Top cover of a suction pool cleaner, 60,000 a year, in sun and chlorinated water. Datum: middle of the front axle, x right, y forward, z up.

It also closes the water turbine's chamber, which is open at z = 0, 48 mm wide, from y = -49.4 to 34.2. Vanes sweep 44.1 mm about y = -11, z = 0, and necks of 14 mm leave through both side walls there. Vacuum inside reaches 30 kPa.

The outlet is a hose swivel with a 39.2 mm journal at y = 9. It bears on top at z = 60 and from below at z = 57.2, and pulls up with 100 N.

Threaded M4 bosses end at z = 8, at (0, 45.5) and (±33.5, -34.7). Three shaft bearings, 24 mm across, and at the left front a sliding bearing carrier end at x = ±107.3, y = ±71.2, and must not creep out. Front tires begin at x = ±116.5. Rear tires are 205 mm across, about y = -142.4, from x = ±51.2 to ±76.2.

Hubs of 36 mm on the front axle reach in to x = ±109.2. Shafts of 12 mm run out through the bearings to the wheels, and the left front one swings 4.3 mm rearward at the cover's side. Ears round the rear bearings reach up to z = 28. A bar that retains the gears' shafts has its top at z = 8.4, from x = 67 to 83, and must not lift out.

A handle stands on the cover, located by a tab of 32 × 2.4 mm that drops straight in at y = 72.5, and held down by the two rear screws. Lifting pulls on it with 150 N.

Cover and chamber roof share the same bosses and stand over each other, so I mould them as one piece. ASA keeps its colour and toughness in the sun. Walls are 2.5 mm.

The outside is a drum of 95.5 mm radius about the axle, 221 mm wide, which leaves 5.9 mm to each front tire. Its side flanges stand 0.8 mm outside the bearings and keep them in. The rear is notched for the rear tires.

The chamber's roof lies at z = 44.8, just over the vanes. Outside the outlet's hole of 39.8 mm, vacuum pulls it down with (48 × 84 - 1244) mm² × 30 kPa = 84 N. The hose's 100 N can outweigh that, so it is the screws that keep the plain joint at z = 0 shut, without a seal. The holes for the necks leave 0.45 mm all round.

A well round the housing lets the cavity form its outside from above, while the core forms chamber and underside. Slots drain the well. Three tubes carry the screws' load straight to the bosses.

The cavity forms both faces of the well's rear wall from above, so their draft thickens it downward: it is 2.5 mm at its sill and 3 mm at the floor. Beside the rear window it thins to about 2 mm at the top. A full 2.5 mm up there would put the inner face 0.5 mm further forward and make the wall 3 mm at the sill and 3.5 mm at the floor, which would slow the moulding and could sink. The rib from this wall to the outlet runs 0.8 mm into it at the sill; 1 mm shorter, it would leave a slit of 0.2 mm there.

The part in build123d (millimetres):

```python
"""Shroud. The arched cover, with the well and the upper turbine housing moulded in."""

import functools
import math
from build123d import *

WALL = 2.5
DRAFT = 0.6
PLAY = 0.3
END_PLAY = 0.45
TIRE_R = 101.5
TIRE_STRETCH = 1
TIRE_ROOM_R = TIRE_R + TIRE_STRETCH + 2  # a tire is drawn as moulded, and grows by its stretch on the rim
WHEEL_MODULE, PINION_TEETH, RING_TEETH, REVERSE_TEETH, PINION_SHIFT, RING_SHIFT = 1, 9, 151, 124, 0.4, 0.6
DRIVE_Y = WHEEL_MODULE * ((RING_TEETH - PINION_TEETH) / 2 + RING_SHIFT - PINION_SHIFT)
REVERSE_Y = WHEEL_MODULE * (REVERSE_TEETH + PINION_TEETH) / 2
WHEELBASE = 2 * DRIVE_Y
SPACER_R = 6.8
MODULE = 1.2
TURBINE_TEETH = 12
IDLER_TEETH = 24
DRIVE_TEETH = 29
IDLER_2_Y = DRIVE_Y - MODULE * (DRIVE_TEETH + IDLER_TEETH) / 2
IDLER_1_Y = IDLER_2_Y - MODULE * IDLER_TEETH
TURBINE_Y = IDLER_1_Y - MODULE * (IDLER_TEETH + TURBINE_TEETH) / 2
TUNNEL_END_X = 67
RETAINER_X, RETAINER_W, RETAINER_Z, RETAINER_T = TUNNEL_END_X + 0.2, 16, 6.2, 2.2
PEG_X = RETAINER_X + RETAINER_W / 2
PEG_Y = (TURBINE_Y + IDLER_1_Y) / 2
CHAMBER_X, CHAMBER_R, CHAMBER_OFFSET, CHAMBER_TOP_Z = 24, 38.4, 6.8, 44.8
CHAMBER_REAR_Y, CHAMBER_FRONT_Y = TURBINE_Y - CHAMBER_R, TURBINE_Y + CHAMBER_R + CHAMBER_OFFSET
HUB_NECK_R = 7
HUB_NOTCH_R = HUB_NECK_R + END_PLAY
BOSS_TOP_Z = 8
INSERT_L = 6
SCREWS = ((0, 45.5), (33.5, -34.7), (-33.5, -34.7))
SCREW_L = 60
SCREW_HOLE_R = 2.25
SCREW_Z = BOSS_TOP_Z - INSERT_L + SCREW_L
SHROUD_R, SHROUD_X, SHROUD_EDGE_R, CREASE_R = 95.5, 110.6, 3, 6
SCOOP_X, SCOOP_Z, SCOOP_SLOPE, VALLEY_R, COLLAR_H = 73, 38.5, 0.5, 25, 11
SCOOP_LINE = ((105, 47), (74, 61), (38, 77), (5, 83.5), (-25, 81), (-48, 73), (-70, 60), (-100, 34))  # (y, z) at SCOOP_X
NOTCH_X, NOTCH_Y, TAIL_Z = 80.5, -48.5, 29
ARCH_FOOT_Y, ARCH_TOP_Y, ARCH_Z, ARCH_R = 55, 40, 72, 28
WELL_X, WELL_Y, WELL_Z, WELL_SILL_Z, WELL_RIBS_Y, WELL_RIB_Z, DRAIN_R = 57, 56, 27, 51, (8, -18), 72, 2.4
TAB_X, TAB_Y, TAB_T = 16, 72.5, 2.4
CONE_Y = 9
NECK_R = 25
NECK_Z = 60
SWIVEL_R = 19.6
HANDLE_WALL = 2.2
RIM_Z = 98.5
RIM_FALL = 0.125
HANDLE_RIM = ((33, 55.5, 8), (49, 19, 60), (63, -17, 40), (56.5, -52, 100), (47, -92.5, 13), (20, -95.5, 200))  # (x, y, corner radius)
HANDLE_FOOT = ((30.5, 76, 16), (73.5, 38.5, 30), (75.5, -10, 70), (69, -51, 40), (52, -95, 15), (20, -98.2, 200))
HANDLE_FOOT_Z = (35.5, 73, 79, 65, 86, 88)
XY, YZ = Plane.XY, Plane.YZ
XZ = Plane(origin=(0, 0, 0), x_dir=(1, 0, 0), z_dir=(0, -1, 0))
CUT = Mode.SUBTRACT


def lean(depth, draft=DRAFT):
    return depth * math.tan(math.radians(draft))


def loop(*points, heights=None):
    """A closed wire through (x, y); (x, y, r) is a corner rounded to r, and ("via", x, y) lies on an arc."""
    spot = lambda k: Vector(*points[k % len(points)][:2], heights[k % len(points)] if heights else 0)
    path = []
    for k, p in enumerate(points):
        if p[0] == "via":
            path.append((Vector(*p[1:]), True))
        elif len(p) == 3 and p[2]:
            here = spot(k)
            back, on = ((spot(k + way) - here).normalized() for way in (-1, 1))
            half = math.acos(back.dot(on)) / 2
            crown = here + (back + on).normalized() * (p[2] / math.sin(half) - p[2])
            path += [(here + back * (p[2] / math.tan(half)), False), (crown, True), (here + on * (p[2] / math.tan(half)), False)]
        else:
            path.append((spot(k), False))
    edges = []
    for k, (start, via) in enumerate(path):
        (step, bent), (after, _) = path[(k + 1) % len(path)], path[(k + 2) % len(path)]
        if not via:
            edges.append(Edge.make_three_point_arc(start, step, after) if bent else Edge.make_line(start, step))
    return Wire(edges)


def outline(*points):
    face = Face(loop(*points))
    return face if face.normal_at().Z > 0 else -face


def rect(x0, x1, y0, y1, r=0):
    return outline((x0, y0, r), (x1, y0, r), (x1, y1, r), (x0, y1, r))


def disc(r, x=0, y=0):
    return Face(Wire.make_circle(r, Plane((x, y, 0))))


def oblong(r, x0, x1, y=0):
    return outline((x0, y - r), (x1, y - r), ("via", x1 + r, y), (x1, y + r), (x0, y + r), ("via", x0 - r, y))


def mirrored(*half):
    """The corners of an outline that is symmetric about x = 0, from those of its right half."""
    return [*half, *((-p[0], *p[1:]) for p in reversed(half))]


def turned(shape, degrees):
    return shape.rotate(Axis.Z, degrees)


def both_sides(*solids):
    return [*solids, *(s.mirror(YZ) for s in solids)]


def prism(sketch, plane, start, end, draft=DRAFT):
    """The sketch, laid on the plane at start and drawn to end; its walls lean in by the draft on the way."""
    way, solids = Vector(0, 0, end - start), []
    for face in sketch.faces():
        solid = Solid.extrude(face, way)
        if draft:
            solid = solid.draft([f for f in solid.faces() if abs(f.normal_at().Z) < 0.5], Plane((0, 0, 0), z_dir=way), draft)
        solids.append(solid.transform_shape(plane.offset(start).reverse_transform))
    return solids[0] if len(solids) == 1 else Compound(solids)


def block(x0, x1, y0, y1, z0, z1):
    return prism(rect(x0, x1, y0, y1), XY, z0, z1, 0)


def parted(sketch, plane, low, parting, high):
    """A body with draft both ways from the mould's parting."""
    return prism(sketch, plane, parting, low) + prism(sketch, plane, parting, high)


@functools.cache
def scoop(depth=0.0):
    """The valley that falls from the shroud's crease toward the handle, sunk by a depth."""
    line = Edge.make_spline([Vector(SCOOP_X, y, z - 1.17 * depth) for y, z in SCOOP_LINE])
    front, rear = line.start_point(), line.end_point()
    corners = [rear, Vector(SCOOP_X, rear.Y, 220), Vector(SCOOP_X, front.Y, 220), front]
    section = Face(Wire([line, *(Edge.make_line(a, b) for a, b in zip(corners, corners[1:]))]))
    slope = Vector(1, 0, SCOOP_SLOPE)
    half = (Solid.extrude(section.translate(slope * -SCOOP_X), slope * 125) & block(0, 125, -99, 104, SCOOP_Z - depth, 130)).solid()
    valleys = half.edges().filter_by(GeomType.LINE, reverse=True).sort_by(Axis.Z)[:2]
    half = half.fillet(VALLEY_R + depth, [valleys.sort_by(Axis.Y)[-1]])
    return half + half.mirror(YZ)


@functools.cache
def shroud_skin(wall=0.0):
    """A drum about the axle, scooped toward the handle; with a wall, the room under it."""
    r, x = SHROUD_R - wall, SHROUD_X - wall
    drum = prism(turned(disc(r), -90), YZ, -120, 120, 0) & prism(rect(-x, x, -110, 110), XY, -wall, 100)
    skin = (drum.fillet(SHROUD_EDGE_R - wall, drum.edges().filter_by(GeomType.LINE, reverse=True)) - scoop(wall)).solid()
    arch = skin.faces().filter_by(GeomType.CYLINDER).sort_by(SortBy.AREA)[-1]
    return skin.fillet(CREASE_R - wall, [edge for edge in arch.edges() if abs(edge.center().X) < x - 10 and edge.bounding_box().min.Z > 20])


def collar(wall=0.0):
    """The rim of the well, which stands inside the handle."""
    return handle_skin(HANDLE_WALL + 0.7 + wall) - scoop(wall - COLLAR_H) & block(-90, 90, NOTCH_Y - 2, 90, 0, 100)


def well(wall=0.0):
    """The well round the turbine housing, or with a wall its outside."""
    x, y, back = WELL_X + wall, WELL_Y + wall, NOTCH_Y + WALL - 1 - wall * 2  # draft thickens the rear wall downward, to 2.5 at its sill
    plan = outline(*mirrored((25 + wall * 0.4, y, 10 + wall), (x, 22 + wall * 0.4, 14 + wall), (x, back, 2)))
    return prism(plan, XY, 100, WELL_Z - wall)


def rear_notch(wall=0.0):
    """The room for the rear wheels behind the shroud."""
    x, y = NOTCH_X + wall, NOTCH_Y + wall
    return prism(outline(*mirrored((x, y, 6 + wall), (x, -120))), XY, 100, -5)


def hood(wall=0.0):
    """The upper half of the turbine's chamber with its outlet, or with a wall its outside."""
    x, rear, front, top = CHAMBER_X + wall, CHAMBER_REAR_Y - wall, CHAMBER_FRONT_Y + wall, CHAMBER_TOP_Z + wall
    arch = outline((rear - 2, -2), (rear - 2, WELL_Z + wall), (TURBINE_Y - 16, top, 30 + wall), (front + 2, top, 16 + wall), (front + 2, -2))
    plan = rect(-x, x, rear, front, 1 + wall)
    walls = parted(plan, XY, 0, WELL_Z - WALL / 2, top + 1) if wall else prism(plan, XY, -1, top + 1)
    r, neck_top = NECK_R - WALL + wall, NECK_Z - WALL + wall
    return (walls & prism(arch, YZ, -x - 1, x + 1, 0)) + prism(disc(r + 0.3, 0, CONE_Y), XY, WELL_Z + 1, neck_top)


def rear_window():
    return prism(rect(-WELL_X + 4, WELL_X - 4, WELL_SILL_Z, 110), XZ, -NOTCH_Y - 5, -NOTCH_Y + 5, 0)


def shroud_reliefs():
    """What is open under the shroud's lower edges: arches and shaft notches in the flanges, and room for ears and tires."""
    arch = outline(*mirrored((ARCH_FOOT_Y, -2), (ARCH_TOP_Y, ARCH_Z, ARCH_R)))
    notches = [oblong(SPACER_R, REVERSE_Y, DRIVE_Y), disc(SPACER_R, -DRIVE_Y)]
    flanges = [prism(sketch, YZ, SHROUD_X - WALL - 1.5, SHROUD_X + 10, 0) for sketch in (arch, *notches)]
    tail = block(NOTCH_X - 5, SHROUD_X - WALL - lean(TAIL_Z) - 0.01, -100, NOTCH_Y + 4, -2, TAIL_Z)
    tire_room = prism(disc(TIRE_ROOM_R, -WHEELBASE) & rect(NOTCH_Y - 8, 0, 0, 60), YZ, 45, NOTCH_X - 1, 0)
    return [*both_sides(*flanges, tail, tire_room), block(-45, 45, NOTCH_Y - 8, NOTCH_Y + 4, -2, WELL_Z - WALL)]


def tab_slot():
    return prism(rect(-TAB_X - 0.5, TAB_X + 0.5, TAB_Y - TAB_T / 2 - 0.4, TAB_Y + TAB_T / 2 + 0.4, 0.5), XY, SCOOP_Z + 3, SCOOP_Z - 4)


def screw_tubes(wall=0.0):
    tubes = []
    for k, (x, y) in enumerate(SCREWS):
        top, waist = SCREW_Z - (WALL if k else 0), WELL_Z - WALL / 2
        if wall:
            tubes.append(parted(disc(SCREW_HOLE_R + wall, x, y), XY, BOSS_TOP_Z, waist, top))
        else:
            tubes += [prism(disc(SCREW_HOLE_R, x, y), XY, waist, end, -DRAFT) for end in (BOSS_TOP_Z - 1, top + 1)]
    return tubes


def keeper_rib():
    """It ends just over the shaft retainer, which can't lift out while the shroud is on"""
    return prism(rect(WELL_X + 1.2, PEG_X - 3, PEG_Y - 0.7, PEG_Y + 0.7), XY, RETAINER_Z + RETAINER_T + 1, SHROUD_R, -DRAFT)


def shrunk(half, by):
    """The corners of a symmetric outline, given by its right half and moved inward all round."""
    points, out = mirrored(*half), []
    for k, (x, y, r) in enumerate(half):
        here = Vector(x, y)
        back, on = ((Vector(*q[:2]) - here).normalized() for q in (points[k - 1], points[k + 1]))
        corner = here + (back + on) * (by / abs(back.cross(on).Z))
        out.append((corner.X, corner.Y, max(r - by, 1)))
    return mirrored(*out)


def rim_loop(inset, drop):
    corners = shrunk(HANDLE_RIM, inset)
    return loop(*corners, heights=[RIM_Z - drop - RIM_FALL * y for _, y, _ in corners])


@functools.cache
def handle_skin(wall=0.0):
    """The handle's outside, from its foot on the shroud to its rim; with a wall, the room in it."""
    foot = shrunk(HANDLE_FOOT, 0.9 * wall)
    heights = [z - 0.6 * wall for z in HANDLE_FOOT_Z + HANDLE_FOOT_Z[::-1]]
    return Solid.make_loft([loop(*foot).translate((0, 0, 28 - wall)), loop(*foot, heights=heights), rim_loop(0.55 * wall, 1.2 * wall)], ruled=True)


with BuildPart() as shroud:
    add([shroud_skin(), collar()])
    add([rear_notch(), well()], mode=CUT)
    add(shroud_skin(WALL) + collar(WALL) - rear_notch(WALL) - well(WALL) - keeper_rib(), mode=CUT)
    add(rear_window(), mode=CUT)
    add(shroud_reliefs(), mode=CUT)
    add(prism(outline((SHROUD_R - 1.5, 0), (SHROUD_R + 1, 0), (SHROUD_R + 1, 2, 0.9), (SHROUD_R - 1.5, 3.2)), YZ, -SHROUD_X + 0.3, SHROUD_X - 0.3, 0))
    add([hood(WALL), *screw_tubes(2.6)])
    add(prism(rect(-0.9, 0.9, NOTCH_Y + 1, CONE_Y - 15) + rect(-0.9, 0.9, CONE_Y + 20, WELL_Y + 0.5), XY, WELL_Z - 1, WELL_SILL_Z - 0.5))
    add(both_sides(*(prism(rect(WELL_X - 3.2, WELL_X + 0.5, y - 0.8, y + 0.8), XY, WELL_Z - 1, WELL_RIB_Z) for y in WELL_RIBS_Y)))
    add([hood(), *screw_tubes(), tab_slot()], mode=CUT)
    add(prism(disc(SWIVEL_R + PLAY, 0, CONE_Y), XY, NECK_Z - 4, NECK_Z + 1, 0), mode=CUT)
    add(prism(disc(HUB_NOTCH_R, TURBINE_Y), YZ, -CHAMBER_X - 4, CHAMBER_X + 4, 0), mode=CUT)
    drains = [oblong(DRAIN_R, 14, 26, WELL_Y - 12), *(turned(oblong(DRAIN_R, y - 6, y + 6, 8 - WELL_X), 90) for y in (14, -14))]
    add(both_sides(*(prism(drain, XY, WELL_Z + 1, WELL_Z - WALL - 1, 0) for drain in drains)), mode=CUT)

result = shroud.part
```
